One pin design serves two pivots in each leg of a wearable seat.

**Knee**
- Two plastic ears with 10 mm holes and 90° countersinks, whose mouths lie 55 mm apart, each in a straight recess 0.4 mm below the ear's face. Bushes with 10 mm bores turn on the pin between them.
- The ears must not be squeezed. Load 2.7 kN.

**Prop**
- Two plastic bosses bear on the pin from 12.5 to 20.7 mm either side of the middle, in 9.8 mm bores. Behind the countersink the hole is 10 mm for 4.6 mm.
- Countersink mouths 55.2 mm apart, about 0.8 mm below the faces. A 24 mm wide prop turns in the middle; its 10 mm bore is parallel over the middle 8 mm and widens from there to both sides. Load 3.55 kN.

**Both**
- An ISO 10642 M6 × 12 screw closes the far end.
- Flush on both sides, as trousers brush past.
- The pin must not turn in the ears or bosses.
- Outdoor use; 80,000 a year.

At 80,000 a year a headed pin beats a turned one. The head is a 90° cone, 13.44 mm across like the M6 screw's, so both ends sit flush in the same countersink. A 0.4 mm rim on the head fills the recess in the ear. A 4 mm knurl under it bites into the 10 mm hole and stops the pin from turning. The shank behind is 9.8 mm, which passes the holes freely and fits the prop's bosses.

The far end has its own countersink, 8.8 mm wide, and an M6 thread 13 mm deep. The screw therefore tightens on the pin and not on the plastic. Head to screw measures 55.2 mm: that leaves 0.2 mm of play at the knee and seats both heads at the prop. A 4 mm hexagon socket in the head takes the key.

The prop bends the pin most, as it bears on the middle 8 mm: 1,775 N × 14.6 mm = 25.9 N m, or 280 MPa in the solid middle. Hardened to class 10.9, the steel has ample reserve. Black plating resists rust.

The model, in CadQuery:

```python
"""Pivot pin. The screw in its far end is tightened on the pin itself, so that no moulding is squeezed.
z = 0 is the mouth of the head's countersink, and the shank runs down from there."""

import math
import cadquery as cq

PIN_D, PIN_HOLE = 9.8, 10
PIN_GRIP, PIN_END_PLAY = 55, 0.2                # between the mouths of its countersinks
PIN_HEAD_D, PIN_RIM = 13.44, 0.4                # the cone of an ISO 10642 M6 head
PIN_KNURL = 4                   # under its head, so that it can't turn in the moulding; its crests, 10.3 across, are drawn level
PIN_THREAD = 6
PIN_MOUTH = 8.8
PIN_TAP_DEPTH, PIN_DRILL_D, PIN_DRILL_DEPTH = 13, 5, 17
PIN_SOCKET, PIN_SOCKET_DEPTH = 4, 2.5
PRESS = 0.08                    # by which the knurl is drawn wider than its hole


def tan(degrees):
    return math.tan(math.radians(degrees))


PIN_SCREW_Z = -PIN_GRIP - PIN_END_PLAY          # the top of its head, along the pin
PIN_END_Z = PIN_SCREW_Z + (PIN_HEAD_D - PIN_MOUTH) / 2


def pivot_pin_profile():
    head, r, knurl = PIN_HEAD_D / 2, PIN_D / 2, (PIN_HOLE + PRESS) / 2
    return [(0, PIN_RIM), (head - 0.2, PIN_RIM), (head, PIN_RIM - 0.2), (head, 0), (knurl, knurl - head), (knurl, knurl - head - PIN_KNURL),
            (r, knurl - head - PIN_KNURL - 0.4), (r, PIN_END_Z + 0.3), (r - 0.3, PIN_END_Z), (0, PIN_END_Z)]


tapped, drilled, mouth = PIN_THREAD / 2, PIN_DRILL_D / 2, PIN_MOUTH / 2
hole = [(0, 0), (mouth, 0), (tapped, mouth - tapped), (tapped, PIN_TAP_DEPTH), (drilled, PIN_TAP_DEPTH), (drilled, PIN_DRILL_DEPTH - drilled * tan(31)), (0, PIN_DRILL_DEPTH)]

tapped_hole = (
    cq.Workplane("XZ", origin=(0, 0, PIN_END_Z))
    .polyline(hole).close()
    .revolve(360, (0, 0, 0), (0, 1, 0))
)
socket = (
    cq.Workplane("XY", origin=(0, 0, PIN_RIM))
    .polygon(6, PIN_SOCKET / math.cos(math.radians(30)))
    .extrude(-PIN_SOCKET_DEPTH)
)
result = (
    cq.Workplane("XZ")
    .polyline(pivot_pin_profile()).close()
    .revolve(360, (0, 0, 0), (0, 1, 0))
    .cut(tapped_hole)
    .cut(socket)
)
```
